The cover round a tall mast comes in sections stacked with an open joint of 12 mm. Nobody should see in through that joint, and each section should find its place on the one below. You design the piece that does both. Each section is two mirrored half shells of 1.9 mm sheet, and one of your pieces serves each half.

Outside corners of a half shell, x from the mast's middle and y from front to back: (0, −305), (193, −295), (235, −253), (235, 35), (193, 77). From there the shell runs on behind the mast to the middle. The mast fills x ±150, y −25 to 75, and the shell's back lies against it. Nothing heavier than the cover's own weight acts here. Screws through its back into the mast carry each section and keep the joint open. Two joints with two halves each make 100 a year.

A strip that follows the inside of the shell can close the view and act as a spigot. I cut it from 1.9 mm 5052 aluminium and fold it at four corners with a 3 mm inside radius. It needs no tool of its own.

It is 60 mm high. Centred on the 12 mm joint, that leaves 24 mm inside each section, enough to bond to the lower shell and to guide the upper one as it comes down.

Its outer line runs 0.5 mm inside the shell's inner face. On that face itself the band would fit line to line, with no room for paint, adhesive or play. Shims keep the gap even while the band is bonded to the lower shell. At the front it starts 0.9 mm from the middle, so two halves meet with a 1.8 mm gap. At the back it cannot follow the shell, which lies tight on the mast, so it ends at x 160, 10 mm clear of the mast's side. It is painted dark, so the joint reads as a shadow line.

The sheet alone doesn't close the view. One would still see in through the 1.8 mm gap at the front, and through 10 mm on each side of the mast at the back. So strips of dark felt, 20 mm wide and as high as the band, are glued inside it. One lies across the front gap, and goes in once both halves are bonded to the lower section. One runs along each back edge: 9 mm of it lie on the band and 11 mm stand out, so that it presses on the mast's side by 1 mm. The felt gives way as the section slides down the mast.

CAD program (build123d, mm):

```python
"""Tower band."""

from functools import cache
from build123d import *

SKIN, SKIN_BEND = 1.9, 3  # aluminium covers of all that moves
MAST_WIDTH = 300
MAST_DEPTH = 100
MAST_Y = -25
CARRIAGE_Y = MAST_Y + MAST_DEPTH
TOWER_HALF = 235
TOWER_FRONT = -305
TOWER_VEE = 10
TOWER_CHAMFER = 42
TOWER_BAND = 60
TOWER_BAND_GAP = 0.5  # to the shells' inner faces, for paint, adhesive and play


def both(*values, about=0):
    return [about + side * v for v in values for side in (-1, 1)]


def prism(sketch, axis, span, mode=Mode.ADD):
    """Extrudes a sketch along x (drawn in y, z), y (drawn in x, z) or z (drawn in x, y)."""
    low, high = sorted(both(span / 2) if isinstance(span, (int, float)) else span)
    plane, way = {"x": (Plane.YZ.offset(low), (1, 0, 0)), "y": (Plane.XZ.offset(-low), (0, 1, 0)), "z": (Plane.XY.offset(low), (0, 0, 1))}[axis]
    extrude(plane * sketch, high - low, dir=way, mode=mode)


def beside(points, distance):
    """The open line that runs at a distance to the left of this one."""
    ways = [(Vector(*b) - Vector(*a)).normalized() for a, b in zip(points, points[1:])]
    normals = [Vector(-w.Y, w.X) for w in ways]
    shifts = [(a + b) * (distance / (1 + a.dot(b))) for a, b in zip(normals[:1] + normals, normals + normals[-1:])]
    return [(x + s.X, y + s.Y) for (x, y), s in zip(points, shifts)]


def folded(points, thickness=SKIN, radius=SKIN_BEND):
    """The section of a folded sheet, whose metal lies to the left of the line."""
    far = beside(points, thickness)
    with BuildSketch() as sketch:
        Polygon(*points, *far[::-1], align=None)
        for k in range(1, len(points) - 1):
            a, b, c = (Vector(*p) for p in points[k - 1:k + 2])
            inner, outer = (far[k], points[k]) if (b - a).cross(c - b).Z > 0 else (points[k], far[k])
            fillet(sketch.vertices().sort_by_distance((*inner, 0))[0], radius)
            fillet(sketch.vertices().sort_by_distance((*outer, 0))[0], radius + thickness)
    return sketch.sketch


TOWER_BACK = CARRIAGE_Y + SKIN


def tower_front(x):
    return TOWER_FRONT + TOWER_VEE * abs(x) / (TOWER_HALF - TOWER_CHAMFER)


def tower_line(start=0):
    """The right half of the tower's outline, from the middle of the front round to the back."""
    corner = TOWER_HALF - TOWER_CHAMFER
    return [(start, tower_front(start)), (corner, tower_front(corner)), (TOWER_HALF, tower_front(corner) + TOWER_CHAMFER),
            (TOWER_HALF, TOWER_BACK - TOWER_CHAMFER), (corner, TOWER_BACK), (start, TOWER_BACK)]


@cache
def make_tower_band():
    """Spigot behind the open joint between two tower sections. Felt glued inside closes the gaps at the front and beside the mast"""
    line = beside(tower_line(1), SKIN + TOWER_BAND_GAP)
    with BuildPart() as part:
        prism(folded(line[:-1] + [(MAST_WIDTH / 2 + 10, line[-1][1])]), "z", TOWER_BAND)
    return part.part


result = make_tower_band()
```
